- Two steered wheels of a field robot must turn together. This piece ties their steering arms.
- The arms' ball joints stand 188 mm apart, centre to centre, with the wheels straight.
- Each joint has a female M3 shank, tapped 10 mm deep; its end face is 21 mm from the ball's centre. An M3 nut, 2.4 mm high, locks each joint.
- The students set the wheels' toe at this piece.
- Worst load: 375 N, push or pull, when a root stops one wheel.
- Mud and water reach it.
- Two are needed a year.

Push decides the diameter. M3 studding from joint to joint has a 2.4 mm core and would buckle at about 86 N over 188 mm. A 5 mm steel rod of that length stands about 1,630 N, against 375 N.

I turn it from bright 303 stainless, which needs no coating in mud. The rod is 160 mm long overall: 136 mm at full diameter and a 12 mm M3 thread at each end. Seven millimetres enter the joint and 2.4 mm carry the locknut. The rest is the thread's relief and a little room for adjustment, and half a turn of a joint moves it 0.25 mm.

A relief 2.3 mm across ends each thread at its shoulder. It is the weakest section: 375 N on 4.15 mm² is 90 MPa, well below the steel's yield.

CAD program (FreeCAD, mm):

```python
"""Track rod."""

import FreeCAD as App
import Part
from FreeCAD import Vector

KINGPIN_X = 112
LEAD_IN = 0.4  # chamfer at the mouth of a seat and the end of a shaft
ARM_TIP = (-18, 46)
SHANK_L = 21
ROD_D, ROD_THREAD, ROD_THREAD_L, ROD_ENGAGED, ROD_RELIEF, ROD_RELIEF_L = 5, 3, 12, 7, 2.3, 1.2
ROD_HALF = KINGPIN_X + ARM_TIP[0] - SHANK_L + ROD_ENGAGED


def half_section(points):
    """A closed outline of (radius, z) points, ready to revolve about z."""
    corners = [Vector(r, 0, z) for r, z in points]
    return Part.Face(Part.makePolygon(corners + corners[:1]))


def threaded_end(d, length):
    """Outline of a bar that ends in a thread for a rod end, and the relief of that thread."""
    top = length + ROD_THREAD_L
    return [
        (ROD_THREAD / 2 - LEAD_IN, top),
        (ROD_THREAD / 2, top - LEAD_IN),
        (ROD_THREAD / 2, length + ROD_RELIEF_L),
        (ROD_RELIEF / 2, length + ROD_RELIEF_L),
        (ROD_RELIEF / 2, length),
        (d / 2 - LEAD_IN, length),
        (d / 2, length - LEAD_IN),
    ]


ROD_SHOULDER = ROD_HALF - ROD_THREAD_L
ROD_OUTLINE = threaded_end(ROD_D, ROD_SHOULDER)

# Both ends are alike, so the lower half of the outline mirrors the upper one
lower_end = [(r, -z) for r, z in reversed(ROD_OUTLINE)]
section = half_section([(0, ROD_HALF), *ROD_OUTLINE, *lower_end, (0, -ROD_HALF)])
rod = section.revolve(Vector(0, 0, 0), Vector(0, 0, 1), 360)

result = rod
Part.show(result)
```
